Middle body of a servo motor, clamped between two end castings. It holds the stator and carries away at least 41 W of heat. Datum: front joint face, distances rearward; x is to the right, seen from the front.

- Length between the castings: 59 mm. Their spigots are 3 long, for bores of 54 in front and 55 behind.
- Stator stack: 55.09 across, 39 long, starting 9 back. A 2.5 mm dowel at the top, 44 back, stops it turning under 3.8 N m.
- Four M3 through screws on a 60.6 circle from 30°; a 3 mm dowel at 240° enters each end by 4.
- Outside: within 60 square. M5 bolts on a 70 circle at 45°, with 8.5 mm heads, pass along the corners.
- Power socket on top: leads through an 11 × 4 opening at x 4.35, 54.3 back; M4 earth stud with an 8 mm washer at x 10.95, 49.8 back, on bare metal.
- 50,000 a year.

Every cross-section is nearly the same, so the frame is sawn from a 6063 extrusion. It needs no draft, and the wall keeps at least 2.25 mm at the middle of the flats. The section is 59.5 mm square with a channel in each corner, starting 19 mm from the axis, for the mounting bolts.

The bore is 54 mm in front and 55 mm behind. The step between them stops the stack at 9 mm. The stack is 0.09 mm larger than its bore and goes in with the frame warmed. At 100 °C the aluminium outgrows the steel by about 0.05 mm, so some grip remains, and the dowel secures the angle.

The earth stud stands 11 mm off the middle, where the round bore falls away from the flat top and leaves about 4 mm for thread. A spot face, 8.5 mm across and 0.2 deep, cuts through the paint for its washer. The end dowels' holes are 3.1 mm, a slip fit.

CAD program (FreeCAD, mm):

```python
"""Stator frame. The front joint face lies at z = 0, Z points forward and Y up, so the frame runs back to z = -59.
FRAME_Z, STACK_Z, STATOR_DOWEL_Z and POWER_AT count from the motor's mounting face, 18 ahead of the joint face."""

import math
import FreeCAD as App
import Part
from FreeCAD import Vector

BODY = 59.5  # across the flats of the frame
FLAT = 19  # from the middle of a flat to its corner channel
CHANNEL_R = 5.5
EDGE_R = 0.6
LEAD_IN = 0.4
BRACKET_L = 18
FRAME_L = 59
FRAME_Z = -BRACKET_L
SCREW_CIRCLE = 60.6
FRAME_SCREW_ANGLE = 30
M3_CLEAR = 3.4
DOWEL_ANGLE = 240
DOWEL_SLIP, DOWEL_SLIP_DEPTH = 3.1, 5
PIN_DOWEL_D = 2.5
PRESS = 0.02
STATOR_D = 55
STATOR_BORE = 33
SHOULDER_D = 54  # bore of the frame ahead of the stack
STACK_Z = -27
STATOR_DOWEL_Z = -62
POWER_AT = (-67.8, 6, 0)
PIN_PITCH = 3.3
WINDOW = (11, 4)
WINDOW_X = -4.5
EARTH_D = 4
EARTH_SPOT_D = 8.5
EARTH_SPOT = 0.2
DOWN = Vector(0, 0, -1)


def polar(r, angle):
    return r * math.cos(math.radians(angle)), r * math.sin(math.radians(angle))


def circle_of(d, count, start):
    return [polar(d / 2, start + k * 360 / count) for k in range(count)]


def pin_row(count, pitch):
    return [(k - (count - 1) / 2) * pitch for k in range(count)]


def lean(depth, angle):
    return depth * math.tan(math.radians(angle))


def drilling(d, depth):
    """A blind hole from z = 0 downward: d to depth, then the point of the drill."""
    point = lean(d / 2, 31)
    hole = Part.makeCylinder(d / 2, depth, Vector(0, 0, -depth))
    return hole.fuse(Part.makeCone(0, d / 2, point, Vector(0, 0, -depth - point)))


FRAME_SCREWS = circle_of(SCREW_CIRCLE, 4, FRAME_SCREW_ANGLE)
DOWEL_AT = polar(SCREW_CIRCLE / 2, DOWEL_ANGLE)
POWER_PINS = pin_row(4, PIN_PITCH)
EARTH_PIN, *PHASE_PINS = reversed(POWER_PINS)  # earth, U, V, W, from right to left across the power socket, seen from the front
WINDOW_AT, STATOR_DOWEL_AT = (WINDOW_X, PHASE_PINS[1]), (STATOR_DOWEL_Z - POWER_AT[0], -POWER_AT[1])  # on the power socket's seat


def seat(at, height, origin_z):
    """The placement that a connector stands on, in a piece whose origin lies at origin_z."""
    along, across, turn = at
    c, s = polar(1, turn)
    rotation = App.Rotation(Vector(-s, 0, c), Vector(c, 0, s), Vector(0, 1, 0), "ZXY")
    return App.Placement(Vector(across, height, along - origin_z), rotation)


POWER_PAD = seat(POWER_AT, BODY / 2, FRAME_Z)


def slot(at, length, width, depth):
    """A slot along Y, from z = 0 downward."""
    x, y = at
    r, a = width / 2, (length - width) / 2
    wire = Part.Wire([
        Part.LineSegment(Vector(x + r, y - a, 0), Vector(x + r, y + a, 0)).toShape(),
        Part.Arc(Vector(x + r, y + a, 0), Vector(x, y + a + r, 0), Vector(x - r, y + a, 0)).toShape(),
        Part.LineSegment(Vector(x - r, y + a, 0), Vector(x - r, y - a, 0)).toShape(),
        Part.Arc(Vector(x - r, y - a, 0), Vector(x, y - a - r, 0), Vector(x + r, y - a, 0)).toShape(),
    ])
    return Part.Face(wire).extrude(Vector(0, 0, -depth))


def upright_edges(shape):
    return [e for e in shape.Edges if len(e.Vertexes) == 2
            and abs(e.Vertexes[0].Z - e.Vertexes[1].Z) > FRAME_L - 0.01]


# the square body, less its four corner channels
frame = Part.makeBox(BODY, 2 * FLAT, FRAME_L, Vector(-BODY / 2, -FLAT, -FRAME_L))
frame = frame.fuse(Part.makeBox(2 * FLAT, BODY, FRAME_L, Vector(-FLAT, -BODY / 2, -FRAME_L))).removeSplitter()
frame = frame.makeFillet(CHANNEL_R, [e for e in upright_edges(frame)
                                     if max(abs(e.CenterOfMass.x), abs(e.CenterOfMass.y)) < FLAT + 0.1])
frame = frame.makeFillet(EDGE_R, [e for e in upright_edges(frame)
                                  if max(abs(e.CenterOfMass.x), abs(e.CenterOfMass.y)) > BODY / 2 - 0.1])

frame = frame.cut(Part.makeCylinder(SHOULDER_D / 2, FRAME_L, Vector(0, 0, 0), DOWN))
for x, y in FRAME_SCREWS:
    frame = frame.cut(Part.makeCylinder(M3_CLEAR / 2, FRAME_L, Vector(x, y, 0), DOWN))

# the stack comes in from the rear and stops on a shoulder
frame = frame.cut(Part.makeCylinder(STATOR_D / 2, FRAME_L, Vector(0, 0, STACK_Z - FRAME_Z), DOWN))
rims = [e for e in frame.Edges if isinstance(e.Curve, Part.Circle) and e.Curve.Radius > STATOR_BORE / 2]
frame = frame.makeChamfer(LEAD_IN, [e for e in rims if abs(e.CenterOfMass.z + FRAME_L / 2) > FRAME_L / 2 - 0.01])

# under the power socket: its window, the stator's dowel, and the earth pin's thread in a spot face
earth_at = Vector(0, EARTH_PIN, 0)
for tool in (
    slot(WINDOW_AT, *WINDOW, 6),
    Part.makeCylinder((PIN_DOWEL_D - PRESS) / 2, 6, Vector(*STATOR_DOWEL_AT, 0), DOWN),
    Part.makeCylinder(EARTH_D / 2, 8, earth_at, DOWN),
    Part.makeCylinder(EARTH_SPOT_D / 2, EARTH_SPOT, earth_at, DOWN),
):
    frame = frame.cut(tool.transformed(POWER_PAD.toMatrix()))

for place in (
    App.Placement(Vector(*DOWEL_AT, 0), App.Rotation()),
    App.Placement(Vector(*DOWEL_AT, -FRAME_L), App.Rotation(Vector(1, 0, 0), 180)),
):
    frame = frame.cut(drilling(DOWEL_SLIP, DOWEL_SLIP_DEPTH).transformed(place.toMatrix()))

result = frame.removeSplitter()
Part.show(result)
```
